- Fixes the left edge of a robot's front shell to the frame, and keeps front and rear shell flush at their seam.
- Datum: the seam plane (forward is ahead of it), the robot's middle plane and the floor.
- Frame tab: 4 mm thick and 30 mm high, its front face in the seam plane and its end 184 mm from the middle. An M4 x 10 screw comes through it from behind, 176 mm from the middle, at 800 mm height. Its hole there is 6.5 mm wide, so that the formed shell may lie 1.25 mm off each way.
- Front shell: 3 mm ABS, ending 0.3 mm ahead of the seam plane. At the seam its inside lies 182, 188 and 195 mm from the middle at heights 640, 800 and 906 mm. It comes off now and then for repairs, and no screw may show outside.
- A 4.5 mm hole in that shell, 10 mm ahead at 900 mm height, may be used to locate the piece; a trim hides it.
- Rear shell: starts 0.9 mm behind the seam plane and is pulled off backward.
- Load: a sixth of the shell's roughly 2 kg, and knocks.
- 200 a year.

The piece has to lie against a wall that curves and leans, along a good length. Sintering in PA12 gives that surface without a tool, which suits 200 a year.

The block itself is 30 mm high and reaches 36 mm forward, and is bonded to the shell's inside with a 0.15 mm glue line. Its rear face lies in the seam plane, against the tab. A 5.6 mm hole, 10 mm deep, takes a melted-in M4 insert, since a screw that is undone for service would wear a thread in nylon. The usual M4 insert wants that width: a 5 mm hole would be 0.6 mm too tight, and the insert would push nylon ahead of it or go in askew. The insert that is bought must be one whose maker gives this size.

A tongue 2 mm thick, and 2.6 mm at the seam, runs along the seam from 640 to 906 mm. It reaches from 16 mm ahead of the seam plane to 8 mm behind it, inside both shells. It must be glued to the front shell along its whole length, across a gap of 0.3 to 0.4 mm: left free, its lower end, 145 mm below the block, would give some 20 mm under 1 N. Once glued, it lets the rear edge sink inward by no more than the 0.3 mm that it stands off the rear shell. It does not stop the front edge, which takes the tongue along when it is pushed in: there only the stiffness of wall and tongue, and the screwed block, keep the seam flush. How far that edge gives under a knock must be tried on the first shell. Its last 2 mm are bevelled to lead the rear shell on. A rib 0.9 mm wide lies in the gap between the edges.

With the frame tab ending 184 mm from the middle, the tongue passes it with only 0.4 mm to spare, while the shell may lie 1.25 mm off, so the two can collide. The tab's designer is therefore asked to make it 1 mm shorter, to end 183 mm from the middle. That leaves 1.4 mm, and still 3.75 mm of metal outside the tab's 6.5 mm hole.

A 4.3 mm peg in the shell's hole sets the height while the glue cures, and ends inside the wall.

CAD program (CadQuery, mm):

```python
"""Middle left block."""

import math
import cadquery as cq

WALL = 3  # formed shells
GAP = 0.3  # between covers
BOND = 0.15  # glue line


def sin(angle):
    return math.sin(math.radians(angle))


def cos(angle):
    return math.cos(math.radians(angle))


def tan(angle):
    return math.tan(math.radians(angle))


FOOT_Z = 323
SHOULDER_Z, SHOULDER_R, SHOULDER_SLOPE, DRAFT = 1220, 16, 15, 2
COLUMN = [(FOOT_Z, 211, 211, 211, 2, 0, 0, 1, 0),
          (430, 191, 191, 191, 2, 0, 0, 1, 0),
          (560, 184, 179, 179, 2, 0, 0.8, 1, 0),
          (680, 186, 173, 172, 2.1, 0, 1, 1, 0),
          (780, 190, 166, 166, 2.25, 0, 1, 1, 0),
          (840, 194, 160, 162, 2.35, 1, 0, 1, 0),
          (980, 201, 142, 150, 2.6, 1, 0, 1, 0),
          (1080, 200, 121, 138, 2.7, 1, 0, 0.6, 0.2),
          (SHOULDER_Z - SHOULDER_R, 193, 87, 121, 2.7, 0, 0, 0.3, 1)]
CREASE_X, CHANNEL_X, CHANNEL_DEPTH, FLANK = 63, 52, 4, 0.8
TRIM_Y = -10
REAR_RIM, TONGUE_T, TONGUE_LAP = 0.9, 2, 8
PEG_D = 4.3
PEG_Z = 900
TONGUE = (640, 906)
TAB_Z = 800
TAB_H = 30
TAB_FRONT_X = 176


def between_rows(rows, z):
    """The row at z, on smooth curves through the given rows."""
    k = max(i for i in range(len(rows) - 1) if i == 0 or rows[i][0] <= z)
    steps = [b[0] - a[0] for a, b in zip(rows, rows[1:])]
    h, t, row = steps[k], (z - rows[k][0]) / steps[k], []
    for values in list(zip(*rows))[1:]:
        rates = [(b - a) / s for a, b, s in zip(values, values[1:], steps)]
        slopes = [(p * v + q * u) / (u + v) if p * q > 0 else 0 for p, q, u, v in zip(rates, rates[1:], steps, steps[1:])]
        slopes = [1.5 * rates[0] - slopes[0] / 2, *slopes, 1.5 * rates[-1] - slopes[-1] / 2]
        row.append((1 - t) ** 2 * ((1 + 2 * t) * values[k] + t * h * slopes[k]) + t * t * ((3 - 2 * t) * values[k + 1] + (t - 1) * h * slopes[k + 1]))
    return row


def skin_point(strip, t, z):
    """A point of the column's front, t of the way across one of its upright strips."""
    half, depth, _, n, facets, channel, swell, slope = between_rows(COLUMN, z)
    oval = lambda x: depth * (1 - abs(x / half) ** n) ** (1 / n)
    flank = FLANK * half
    if strip == "flank":
        start = math.degrees(math.atan2(FLANK, oval(flank) / depth))
        angle = start + (90 - start) * t
        r = (abs(sin(angle)) ** n + abs(cos(angle)) ** n) ** (-1 / n)
        x, y = half * r * sin(angle), depth * r * cos(angle)
    else:
        x0, x1 = {"floor": (-CHANNEL_X, CHANNEL_X), "bevel": (CHANNEL_X, CREASE_X), "facet": (CREASE_X, flank)}[strip]
        x, crest = x0 + (x1 - x0) * t, oval(CREASE_X)
        y = oval(x) + (crest + (oval(flank) - crest) * t * (strip == "facet") - oval(x)) * facets
        if strip != "facet":
            y += (crest - CHANNEL_DEPTH * (1 - t * (strip == "bevel")) - y) * channel
        y = oval(flank) + (y - oval(flank)) * swell
    return cq.Vector(x * (1 - y * tan(DRAFT) / half), -y, z - y * slope * tan(SHOULDER_SLOPE))


def column_section(z, inset, roll=0):
    """The front half of a section of the column, inset under its skin; roll is the angle reached round the shoulder's edge."""
    up = cq.Vector(0, -between_rows(COLUMN, z)[-1] * tan(SHOULDER_SLOPE), 1).normalized()

    def station(strip, t):
        point = skin_point(strip, t, z)
        along = (skin_point(strip, t + 0.001, z) - skin_point(strip, t - 0.001, z)).normalized()
        out = along.cross(up)
        climb = point - skin_point(strip, t, z - 0.01)
        lean = -climb.dot(out) / climb.dot(up)
        rise = (SHOULDER_R - inset) * sin(roll)
        step = inset * math.hypot(1, lean) + (SHOULDER_R - inset) * (1 - cos(roll)) + rise * lean
        return point + up * rise, out * step, along

    counts = {"floor": 5, "bevel": 2, "facet": 5, "flank": 10}
    strips = [[station(strip, i / (count - 1)) for i in range(count)] for strip, count in counts.items()]
    lines = [[point - step for point, step, _ in strip] for strip in strips]
    for k in range(1, len(strips)):
        (point, before, u), (_, after, v) = strips[k - 1][-1], strips[k][0]
        lines[k - 1][-1] = lines[k][0] = point - (before + after) * (1 / (1 + u.dot(v)))
    flip = lambda p: cq.Vector(-p.x, p.y, p.z)
    lines[0][0] = flip(lines[0][-1])
    lines.append([lines[-1][-1], lines[-1][-1] + strips[-1][-1][2] * (32 + inset)])
    lines = [[flip(p) for p in line[::-1]] for line in lines[:0:-1]] + lines
    edges = [cq.Edge.makeSpline(line, parameters=[float(i) for i in range(len(line))]) for line in lines]
    return cq.Wire.assembleEdges([*edges, cq.Edge.makeLine(lines[-1][-1], lines[0][0])])


def column(inset=0):
    """The front half of the column as one solid, reaching past the seam."""
    top = SHOULDER_Z - SHOULDER_R
    levels = [FOOT_Z + (top - 42 - FOOT_Z) * i / 30 for i in range(31)] + [top - 23, top - 11, top - 4, top]
    sections = [column_section(z, inset) for z in levels] + [column_section(top, inset, roll) for roll in range(15, 91, 15)]
    return cq.Workplane(obj=cq.Solid.makeLoft(sections))


def seam_wall(y, z):
    """The x of the column's inside near its side seam, less a gap."""
    half, front, back, n, *_ = between_rows(COLUMN, z)
    lean = between_rows(COLUMN, z + 1)[0] - half
    return (half - abs(y) * tan(DRAFT)) * (1 - abs(y / (front if y < 0 else back)) ** n) ** (1 / n) - (WALL + GAP) * math.hypot(1, lean)


def seam_tongue(low, high):
    """Laps behind both shells; its rib lies against the front shell's rim."""
    sections = []
    for z in (low + (high - low) * k / 6 for k in range(7)):
        wall = lambda y, out=0: (seam_wall(y, z) + out, y, z)
        rim, seam = 0.1 - GAP, REAR_RIM - 0.2
        corners = [wall(-2 * TONGUE_LAP), wall(rim), wall(rim, 1.5), wall(seam, 1.5), wall(seam), wall(TONGUE_LAP - 2), wall(TONGUE_LAP, -0.8),
                   wall(TONGUE_LAP, -TONGUE_T), wall(-2 * TONGUE_LAP, -TONGUE_T)]
        sections.append(cq.Wire.makePolygon([cq.Vector(*corner) for corner in corners], close=True))
    return cq.Workplane(obj=cq.Solid.makeLoft(sections))


def front_block():
    """Bonded inside the front shell; its insert takes a screw from behind, and its tongue keeps the seam flush."""
    tab = (
        cq.Workplane("XY", origin=(0, 0, TAB_Z - TAB_H / 2))
        .polyline([(TAB_FRONT_X - 7, 0), (TAB_FRONT_X - 7, -14), (TAB_FRONT_X + 2, -36), (220, -36), (220, 0)])
        .close()
        .extrude(TAB_H)
        .intersect(column(WALL + BOND))
    )
    peg = (
        cq.Workplane("YZ", origin=(seam_wall(TRIM_Y, PEG_Z) - 1, 0, 0))
        .moveTo(TRIM_Y, PEG_Z)
        .circle(PEG_D / 2)
        .extrude(3.5)
    )
    bore = cq.Workplane("XZ").moveTo(TAB_FRONT_X, TAB_Z).circle(5.6 / 2).extrude(10)  # for a melted-in M4 insert
    return tab.union(seam_tongue(*TONGUE)).union(peg).cut(bore)


result = front_block()
```
